In a small flyback transformer, something must separate the first primary coil from the secondary wound over it. The two circuits are low-voltage but must stay isolated from each other.

- The coil underneath is 10.6 mm square outside, with 2.8 mm corner radii.
- It fills the 10.8 mm between the former's flanges, starting 4.5 mm above the circuit board.
- The secondary is wound straight on top under tension and needs an even surface.
- Build: 0.3 mm at most, to leave room for the coils outside.
- One fault in the material must not join the circuits.
- Air to 50 °C, plus the coils' own heat; varnished afterwards.
- 2,000 transformers a year, one such layer in each.

Several thin turns are safer than one thick one, since a pinhole in one turn is covered by the next. I specify four turns of polyester tape, 0.2 mm in all, within the 0.3 mm allowed.

The tape is wound on the same machine as the coils, straight over the finished copper. It follows the coil's outline, 10.6 mm square inside and 11.0 mm outside, so the secondary gets a smooth base with 3.0 mm corners.

It is 10.8 mm wide, the full distance between the flanges, so no copper is left bare at either end. The weak place is the edge, where tape only meets flange. There the enamel and the later varnish must complete the isolation, which suits a functional barrier between low-voltage circuits.

The part in OpenSCAD (millimetres):

```openscad
// Inner tape.

$fn = 96;

E_H = 9.5;
E_T = 6.4;
E_BACK = 3.1;
E_Z = 0.4;
FORMER_WALL = 0.9;
FORMER_PLAY = 0.1;
TUBE_W = E_T + 2 * (FORMER_PLAY + FORMER_WALL);
TUBE_R = 1.7;
COIL_Z = E_Z + E_BACK + FORMER_PLAY + FORMER_WALL;
COIL_H = 2 * (E_Z + E_H - COIL_Z);
TAPE_T = 0.2;
PRIMARY_T = 1.1;

// The build of the transformer's layers inside this one.
under = PRIMARY_T;

// The tube's outline, grown by the build of the layers on it.
module outline(build) {
    offset(r = TUBE_R + build)
        square(TUBE_W - 2 * TUBE_R, center = true);
}

translate([0, 0, COIL_Z])
    linear_extrude(height = COIL_H)
        difference() {
            outline(under + TAPE_T);
            outline(under);
        }
```
